- Hangs the last link of a hoist's slack chain on one side of a swinging lug.
- Datum: the lug's face next to the chain.
- The link is 8 mm wire with an opening 10.5 mm wide; its middle is 4 mm in front of the face.
- The lug is 14 mm thick with a 10.2 mm hole. A lock nut 11.4 mm high closes its far side.
- Slack links move past the free end in front of the link and must not catch on it.
- Everyday load: the weight of slack chain, under 100 N.
- If the chain is run right out: 14.7 kN on the link, while the nut is pressed against the hoist's rim with 9.6 kN, about 6 mm beyond the lug.
- 8,000 a year; damp air.

The link hangs on an overhung pin, so bending rules. At the lug's face it is 14.7 kN × 4 mm = 59 N m. M10 is the largest common size that enters the 10.5 mm opening, and its plain 10 mm shank then sees 600 MPa. Hence 42CrMo4, tempered to about 39 HRC.

The first 22 mm stay plain, through link and lug. The 14 mm of thread start at the lug's far face and stand 2.6 mm out of the nut. There the rim's push bends the thread too, by up to 58 N m, which the nut shares by bearing on the lug. That end is the uncertain one, so a run-out pull has to be tested.

The head is round, 16 mm across and 7 mm high with a chamfered edge, and offers no corners to passing links. It overlaps the link's opening by 2.75 mm on each side. It is driven by an 8 mm hexagon socket, 4 mm deep, which the heading tool forms with the head.

CAD program (FreeCAD, mm):

```python
"""Anchor screw. z = 0 is the underside of the head, 8 mm in front of the lug's face; the head points to +z, away from the lug."""

import math

import FreeCAD as App
import Part
from FreeCAD import Vector

LOAD_CHAIN = (8, 24, 26.5)
ANCHOR_BOLT = 10
ANCHOR_HEAD, ANCHOR_HEAD_H, ANCHOR_TAIL, SOCKET_AF, SOCKET_DEPTH = 16, 7, 14, 8, 4
LUG_IN = LOAD_CHAIN[0] / 2
LUG_T = 14
CHAMFER = 1

SCREW_GRIP = 2 * LUG_IN + LUG_T
length = SCREW_GRIP + ANCHOR_TAIL

# Shank, with a chamfered tip
tip = Part.makeCone(ANCHOR_BOLT / 2 - CHAMFER, ANCHOR_BOLT / 2, CHAMFER, Vector(0, 0, -length))
shank = Part.makeCylinder(ANCHOR_BOLT / 2, length - CHAMFER, Vector(0, 0, -length + CHAMFER))

# Head, chamfered at the top
head = Part.makeCylinder(ANCHOR_HEAD / 2, ANCHOR_HEAD_H - CHAMFER)
head_top = Part.makeCone(ANCHOR_HEAD / 2, ANCHOR_HEAD / 2 - CHAMFER, CHAMFER,
                         Vector(0, 0, ANCHOR_HEAD_H - CHAMFER))

screw = tip.multiFuse([shank, head, head_top]).removeSplitter()

# Hexagon socket
socket_r = SOCKET_AF / 2 / math.cos(math.radians(30))
corners = [
    Vector(socket_r * math.cos(math.radians(a)), socket_r * math.sin(math.radians(a)), ANCHOR_HEAD_H - SOCKET_DEPTH)
    for a in range(0, 360, 60)
]
socket = Part.Face(Part.makePolygon(corners + corners[:1])).extrude(Vector(0, 0, SOCKET_DEPTH))

result = screw.cut(socket)
Part.show(result)
```
